A small carriage runs on an M6 x 1 stainless screw with one fixed nut, and we want its play gone. Your part is a second nut, pushed away from the first by a spring.

It lives in a slot in the carriage, 13 mm wide, with 3.3 mm corner radii, a roof 6.5 mm above the screw's axis and no floor. The slot is 6.5 mm deep along the screw, and the fixed nut's flange takes the innermost 1 mm. On the flange lies a wave spring, 10 mm bore and 12.6 mm outside, which gives 15 N at 0.8 mm height and needs centring. The nut must slide along the slot but not turn, and stay inside it. The carriage's weight pulls against the spring with 4 N at most. It works in vacuum, with vacuum grease. One per stage, 30 a year.

The slot can stop the nut from turning, so the nut is a 12.8 mm square with 0.1 mm of play on each side. Its corners have a radius of 3.5 mm, to clear the slot's 3.3 mm ones.

After flange and spring, 6.5 - 1 - 0.8 = 4.7 mm of depth remains. The body is 4.5 mm long and stays 0.2 mm inside. A spigot of 9.8 x 0.5 mm centres the spring and adds half a turn of thread.

The thread decides where the nut comes to rest. A square fits four ways up, and each quarter turn shifts it 0.25 mm on a 1 mm lead, so the fitter takes the way that brings the spring nearest to 0.8 mm. No part has to be matched by grinding.

It is milled from phosphor bronze, which slides well on the stainless screw. The spring's 15 N well exceeds the 4 N pull.

CAD program (CadQuery, mm):

```python
"""Y sprung nut."""

import cadquery as cq

CORNER = 3.3  # inside corners of milled pockets
NUT_WAVE = (10, 12.6, 0.2, 0.8)
SPRUNG_NUT, SPRUNG_NUT_L, SPRUNG_SPIGOT = 12.8, {"x": 7, "y": 4.5}, 0.5  # second nuts that take up the play in X and Y
Y_SCREW_D = 6

d = Y_SCREW_D
length = SPRUNG_NUT_L["y"]

nut = (
    cq.Workplane("XY")
    .workplane(offset=-length)
    .rect(SPRUNG_NUT, SPRUNG_NUT)
    .extrude(length)
    .edges("|Z")
    .fillet(CORNER + 0.2)
    .faces(">Z")
    .workplane()
    .circle((NUT_WAVE[0] - 0.2) / 2)
    .extrude(SPRUNG_SPIGOT)
    .faces(">Z")
    .workplane()
    .hole(d)
)

result = nut
```
